Please design the cover that closes the underside of a small model servo and supports its circuit board. We need 100,000 a year.

Take the middle of the case's lower rim as datum, heights upward. The case is 35.74 x 15.74 mm outside with 1.2 mm corner radii, and its opening is 33.74 x 13.74 mm. Posts fill the opening's corners beyond 14.8 mm lengthways and 4.8 mm sideways. Four 1.4 mm screws with flat-bottomed 2.6 mm heads come from below on 32.7 x 12.7 mm and clamp the case.

The board's underside lies at 2.0 mm, pressed against ribs above. It is free of components at four spots on 26.6 x 8.6 mm. A rubber lead sleeve, 6.8 mm wide inside the wall, sits in the middle of one end. It stands 0.4 mm below the rim until the cover squeezes it onto the wires.

Owners take the screws out to change gears above; the cover must then stay on by itself. Expect dust and 1 m drops in a padded bag.

The cover has to clamp under the screws, yet hold without them. I make it a 0.9 mm plate with a 1 mm high lip, 0.08 mm larger than the case's opening, so friction should keep it on during a gear change. The squeezed sleeve pushes one end off with roughly 4 N, though, and moulding scatter can use up the 0.08 mm. The first mouldings must show that the lip holds; if it doesn't, it is cut larger in the tool. The lip's long sides have a 0.3 mm lead-in. It stands 0.3 mm clear of the corner posts, so only the walls grip it, and it is broken for 7.0 mm at the lead sleeve.

Four posts, 2.0 mm high and tapering from 1.4 to 1.2 mm, reach the board at its free spots and hold it against the ribs. A post on its own leaves only 0.22 mm to the lip's rounded corner, and so a weak blade of steel 1 mm high in the mould. A round web, as wide as the post, therefore fills that gap to the lip's height. The steel beside it is over 0.5 mm thick, and the web ends 1 mm below the board.

The screw holes are 1.5 mm and plain. The heads bear flat, straight under the case's posts, so the thin plate is squeezed and not bent. The price is that the heads stand out below.

Glass-filled nylon is stiff enough at this thickness. Everything rises from one face, so the part moulds in a straight pull without slides.

The part in CadQuery (millimetres):

```python
"""Bottom cover, the way up that it is fitted. Its outer face lies on z = 0, so the brief's datum, the case's lower rim, is at z = 0.9."""

import math
import cadquery as cq


def level(z):
    return cq.Workplane("XY", origin=(0, 0, z))


LENGTH, WIDTH, CORNER = 35.5, 15.5, 1.1
SEAM = 0.9  # thickness of the bottom cover
RIM = 14.5
WALL = 1.0
DRAFT = 0.5
SPREAD = (RIM - SEAM) * math.tan(math.radians(DRAFT))
SCREW_EDGE = 1.4
SCREW_HOLE = 1.45
SCREW_GRID = (LENGTH - 2 * SCREW_EDGE, WIDTH - 2 * SCREW_EDGE, 2, 2)
LOWER_POST = 2.95
ENTRY_W = 5.6
SKIRT_T, SKIRT_H, SKIRT_PRESS = 0.9, 1.0, 0.08  # lip of the bottom cover
STAND_D, STAND_GRID = 1.4, (26.6, 8.6, 2, 2)  # posts that hold the board against the case's ribs
WEB_GRID = (27.9, 9.5, 2, 2)  # round webs that join those posts to the lip, so that no thin steel stands between them
BOARD_T = 0.8
BOARD_TOP = 3.7
RELIEF_FLANGE = 0.6


def room(length, width, post):
    """The inside of a case part: a rectangle less its four corner posts."""
    posts = (
        level(SEAM)
        .rarray(LENGTH, WIDTH, 2, 2)
        .rect(2 * post, 2 * post)
        .extrude(SKIRT_H)
        .edges("|Z")
        .fillet(post - SCREW_EDGE)
    )
    return level(SEAM).rect(length, width).extrude(SKIRT_H).cut(posts)


ROOM = (LENGTH + 2 * SPREAD - 2 * WALL, WIDTH + 2 * SPREAD - 2 * WALL)

cover = (
    level(0)
    .rect(LENGTH + 2 * SPREAD, WIDTH + 2 * SPREAD)
    .extrude(SEAM)
    .edges("|Z")
    .fillet(CORNER + SPREAD)
    .faces("<Z")
    .edges()
    .chamfer(0.15)
)

# lip that sits tight in the middle case, open at the strain relief
lip = (
    room(ROOM[0] + SKIRT_PRESS, ROOM[1] + SKIRT_PRESS, LOWER_POST + 0.3)
    .cut(room(ROOM[0] - 2 * SKIRT_T, ROOM[1] - 2 * SKIRT_T, LOWER_POST + 0.3 + SKIRT_T))
    .cut(
        level(SEAM)
        .center(-LENGTH / 2, 0)
        .rect(4 * WALL, ENTRY_W + 2 * RELIEF_FLANGE + 0.2)
        .extrude(SKIRT_H)
    )
    .union(level(SEAM).rarray(*WEB_GRID).circle(STAND_D / 2).extrude(SKIRT_H))
)
cover = (
    cover.union(lip)
    .faces(">Z")
    .edges()
    .filter(lambda e: abs(e.Center().y) > ROOM[1] / 2)
    .chamfer(0.3)
)

stand = cq.Solid.makeCone(STAND_D / 2, STAND_D / 2 - 0.1, BOARD_TOP - BOARD_T - SEAM)
cover = cover.union(level(SEAM).rarray(*STAND_GRID).eachpoint(lambda loc: stand.moved(loc), True))

# the pan heads bear flat, straight under the middle case's posts
cover = cover.cut(level(0).rarray(*SCREW_GRID).circle(SCREW_HOLE / 2 + 0.025).extrude(BOARD_TOP))

result = cover
```
